This propeller drives a survey vehicle at 1.5 m/s and must also pull it astern. It turns at up to 3,500 rpm in a duct of 78 mm bore and should give 40 N at rest. Positions run aft from the tail's end face. A 5 mm shaft end carries it between a thrust washer at 25 mm and a lock nut at 47 mm. A cross pin through the shaft at 28 mm, 2 mm thick and 14 mm long, transmits up to 0.65 N·m. The duct's support arms end at 29 mm and its fixed vanes begin at 48 mm, round a 20 mm ring. The vanes are curved to take the swirl out behind a right-handed propeller driving ahead. It works in salt water with sand and weed. Ten are needed a year.

Sand and weed call for a tough metal that stands salt water, and twisted blades call for casting. Phosphor bronze is investment-cast. Seen along the axis, the four blades do not overlap, so a simple two-part wax die makes the pattern. Only the hub's faces and the bore are machined.

The diameter is 76 mm, 1 mm clear of the duct all round. A 72 mm pitch advances 4.2 m/s at full speed, well above cruise. The blades are lens-shaped with like edges, so they work the same both ways. They thin from about 3.5 mm at the hub to about 2 mm at the tip. Ten newtons a blade, 17 mm from the hub, put about 11 MPa on the root.

The hub is 20 mm across, to match the ring behind it, and 22 mm long. A slot 2.2 mm wide and 4.5 mm deep in its front face drops over the pin and shuts it in. The slot's floor has 0.5 mm fillets.

The model, in build123d:

```python
"""Main propeller."""

import math
from build123d import *

def sin(degrees):
    return math.sin(math.radians(degrees))


def cos(degrees):
    return math.cos(math.radians(degrees))


BLADE_EDGE = 1
MAIN_PROP_D, MAIN_PITCH, MAIN_BLADE_Z, MAIN_BLADE_AT = 76, 72, 38, 40
MAIN_BLADE = [(8, 15, 3.6), (24, 25, 2.8), (40, 32, 2)]
BIG_BUSH = (6, 8, 8, 12, 1)
PILOT_L = 22
THRUST_T = 2
THRUST_FROM = PILOT_L + BIG_BUSH[4]
MAIN_HUB_FROM, MAIN_HUB_TO, MAIN_HUB_D, SHAFT_END_D = THRUST_FROM + THRUST_T, 47, 20, 5
PIN_D = 2
PIN_L = 14
PIN_SLOT_H = 4.5
CUT = Mode.SUBTRACT


def section(*points):
    """A half section through (radius, z) points, to revolve about Z."""
    with BuildSketch(Plane.XZ) as sketch:
        Polygon(*points, align=None)
    return sketch.sketch


def blade_corner(radius, chord, pitch):
    """Where a section's chord ends, across and along the axis: it lies on a right-handed helix."""
    rise = math.degrees(math.atan2(pitch, 2 * math.pi * radius))
    return chord / 2 * cos(rise), chord / 2 * sin(rise)


def blade(rows, pitch, z, diameter):
    """A blade along +X, of lens sections that work alike both ways, with its tip cut to the given diameter."""
    with BuildPart() as one:
        for radius, chord, thickness in rows:
            a, b = blade_corner(radius, chord, pitch)
            half = thickness / 2 * chord / (2 * a)
            land = BLADE_EDGE / 2 * chord / (2 * a)
            with BuildSketch(Plane(origin=(radius, 0, z), x_dir=(0, 1, 0), z_dir=(1, 0, 0))):
                with BuildLine():
                    ThreePointArc((-a, -b - land), (0, -half), (a, b - land))
                    Line((a, b - land), (a, b + land))
                    ThreePointArc((a, b + land), (0, half), (-a, -b + land))
                    Line((-a, -b + land), (-a, -b - land))
                make_face()
        loft()
        Cylinder(diameter / 2, 200, rotation=(0, 0, 180), mode=Mode.INTERSECT)
    return one.part


def main_blade():
    return blade(MAIN_BLADE, MAIN_PITCH, MAIN_BLADE_Z, MAIN_PROP_D)


def main_hub():
    with BuildPart() as hub:
        revolve(section((0, MAIN_HUB_FROM), (MAIN_HUB_D / 2, MAIN_HUB_FROM), (MAIN_HUB_D / 2, MAIN_HUB_TO - 2), (MAIN_HUB_D / 2 - 2, MAIN_HUB_TO), (0, MAIN_HUB_TO)), Axis.Z)
        with BuildSketch(Plane.XY.offset(MAIN_HUB_FROM)):
            SlotCenterToCenter(PIN_L, PIN_D + 0.2, rotation=90)
        extrude(amount=PIN_SLOT_H, mode=CUT)
        fillet(hub.edges().filter_by_position(Axis.Z, MAIN_HUB_FROM + PIN_SLOT_H - 0.1, MAIN_HUB_FROM + PIN_SLOT_H + 0.1), 0.5)
    return hub.part


with BuildPart() as propeller:
    add(main_hub())
    with PolarLocations(0, 4, MAIN_BLADE_AT):
        add(main_blade())
    Hole(SHAFT_END_D / 2)

result = propeller.part
```
